- Removable rear wall of a robot's tail, carrying a stop button and two ultrasonic heads.
- Datum: middle of its lower edge, outer face; it leans outward by 3°.
- Opening: 522 mm between side walls, 299 mm from shelf to roof. A 2 mm seam all round takes foam tape, lying 4 to 20 mm behind the face.
- M4 screws come through the side walls, 13 mm behind the face, 37 and 229 mm up.
- Stop button (0, 150) and ultrasonic heads (±214, 46): all M22, hole 22.3 mm, shoulders 30 mm or more.
- A blow on the button: 250 N inward.
- Rain from outside; leads and plugs inside.
- 60 a year.

The blow on the button sets the sheet. For a plate held at its edges and loaded over a 30 mm shoulder, the stress is 3 x 250 / (2π t²) x 4.2. At 2 mm that is about 125 MPa, below the 160 MPa yield of 5052-H32. At 1.5 mm it would be about 220 MPa and leave a dent.

The edge of the button's hole sees more. The shoulder presses on a ring of about 26 mm, for which the 4.2 falls to 3.7, but the hole doubles that: 3 x 250 / (2π x 2²) x 7.4 is about 220 MPa. So a panel of 2 mm would yield round the button. This one is made of 2.5 mm sheet; the hole's edge then sees about 140 MPa, and still needs a test.

The panel is 518 x 295 mm, which leaves the 2 mm seam. All four edges fold inward by 22 mm. The lips hold the edges straight under the blow, and they back the foam tape over its whole width to 20 mm. The side lips carry clinch nuts M4 for the screws. A screw passes 2 mm of side wall, 2 mm of seam, 2.5 mm of lip and 2 mm of nut, 8.5 mm in all. The bin's designer is therefore asked for M4 x 10, as M4 x 8 would end inside the nut.

It is laser-cut, the side lips are bent first and the long ones between them. If the long lips were only as wide as their bends, 498 mm, they would end 7.5 mm short of the side lips, too far for a weld to bridge. Beyond the bends they widen to 512 mm, which leaves 0.5 mm at each end. The open corners are welded shut, with filler in the gaps of up to 3 mm beside the bends, and ground, so that the tape finds a closed surface, then the panel is powder coated.

The model, in FreeCAD:

```python
"""Rear panel. Closes the tail; folded on all four edges, it takes a blow on the stop button."""

import math
import FreeCAD as App
import Part
from FreeCAD import Vector

T_BODY = 2
T_SKIN = 1.5
T_PANEL = 2.5  # at 2, a blow on the stop button would yield the edge of its hole
CORNER_GAP = 0.5  # between long and side lips, for the weld
CLINCH = {4: (5.4, 7.9, 2), 5: (6.4, 8.7, 2), 6: (8.7, 11, 4)}  # hole, body, height
PANEL_HOLE = 22.3
SEAM = 2
BIN_Y = 263
BIN_TOP = 900
SHELF_Z = 597.5
BIN_INSIDE = BIN_Y - T_BODY
PANEL_Z, PANEL_TOP = SHELF_Z + T_BODY + SEAM, BIN_TOP - T_SKIN - SEAM
TAIL_LEAN = 3
PANEL_Y, PANEL_LIP, PANEL_SCREW_IN = BIN_INSIDE - SEAM, 22, 13
TAIL_H = (PANEL_TOP - PANEL_Z) / math.cos(math.radians(TAIL_LEAN))
TAIL_SCREWS = (37, 229)
SONAR_Y = 214
SENSOR_AT = 46
STOP_AT = 150


def folded(at, heading, angle):
    """The placement of a flange that leaves the panel at `at` toward `heading`: x along the fold, y away from it."""
    turn = App.Rotation(Vector(0, 0, 1), heading - 90) * App.Rotation(Vector(1, 0, 0), -angle)
    return App.Placement(Vector(*at, 0), turn)


def flange(body, at, heading, width, angle, outline, t, corner, relief=2):
    """Edge flange with bend reliefs, folded away from the viewer. Sizes go to the sharp corner of the panel's face,
    behind which the metal lies. outline: the flange's corners. Returns the body and the flange's placement."""
    edge, leaf = folded(at, heading, 0), folded(at, heading, angle)
    radius = 2 * t
    setback = radius * math.tan(math.radians(angle / 2))

    room = [Part.makeBox(width, setback + 5, t, Vector(-width / 2, -setback, -t))]
    for s in (-1, 1):
        x = s * (width + relief) / 2 - relief / 2
        room.append(Part.makeBox(relief, setback + t + 5, t, Vector(x, -setback - t, -t)))
    body = body.cut([r.transformed(edge.toMatrix()) for r in room])

    corners = [(-width / 2, -t), (width / 2, -t), (width / 2, 0), (-width / 2, 0)]
    section = Part.Face(Part.makePolygon([Vector(x, -setback, z) for x, z in corners + corners[:1]]))
    bend = section.revolve(Vector(0, -setback, -radius), Vector(-1, 0, 0), angle)

    points = [Vector(x, y, -t) for x, y in outline]
    shape = Part.Face(Part.makePolygon(points + points[:1])).extrude(Vector(0, 0, t))
    shape = shape.makeFillet(corner, [e for e in shape.Edges
                                      if e.BoundBox.ZLength > t / 2 and e.CenterOfMass.y > setback + 2 * corner])
    shape = shape.cut(Part.makeBox(4 * width, 2 * setback + 1, 3 * t, Vector(-2 * width, -setback - 1, -2 * t)))

    body = body.fuse([bend.transformed(edge.toMatrix()), shape.transformed(leaf.toMatrix())])
    return body.removeSplitter(), leaf


def holes(body, face, points, d, depth):
    """Round holes into `face`."""
    tools = [Part.makeCylinder(d / 2, depth, Vector(x, y, -depth)) for x, y in points]
    return body.cut([tool.transformed(face.toMatrix()) for tool in tools])


def mirrored(*points):
    """An outline that is symmetric about y, from its right half."""
    return [*points, *[(-x, y) for x, y in reversed(points) if x]]


def panel_lips(body, start, end, screws, t):
    """The two lips by which a panel is screwed between the bin's sides."""
    half = (end - start) / 2
    outline = mirrored((half, 0), (half, 2 * t), (half - 1.5, PANEL_LIP))
    for s in (-1, 1):
        body, lip = flange(body, (s * PANEL_Y, start + half), 90 - s * 90, 2 * half, 90, outline, t, 2)
        body = holes(body, lip, [(-s * (up - start - half), PANEL_SCREW_IN) for up in screws], CLINCH[4][0], t)
    return body


def return_lip(body, height, angle, t):
    """Level lip along a panel's top edge, or its bottom edge at the height 0. Beyond its bend it widens toward the side lips."""
    bend, tip = PANEL_Y - 4 * t, PANEL_Y - t - CORNER_GAP
    outline = mirrored((bend, 0), (bend, 2 * t), (tip, 2 * t), (tip, PANEL_LIP))
    body, lip = flange(body, (0, height), 90 if height else -90, 2 * bend, angle, outline, t, 2)
    return body


panel = Part.makeBox(2 * PANEL_Y, TAIL_H, T_PANEL, Vector(-PANEL_Y, 0, -T_PANEL))
panel = holes(panel, App.Placement(), [(0, STOP_AT), (-SONAR_Y, SENSOR_AT), (SONAR_Y, SENSOR_AT)], PANEL_HOLE, T_PANEL)
panel = panel_lips(panel, 0, TAIL_H, TAIL_SCREWS, T_PANEL)
panel = return_lip(panel, 0, 90 - TAIL_LEAN, T_PANEL)
panel = return_lip(panel, TAIL_H, 90 + TAIL_LEAN, T_PANEL)

result = panel
Part.show(result)
```
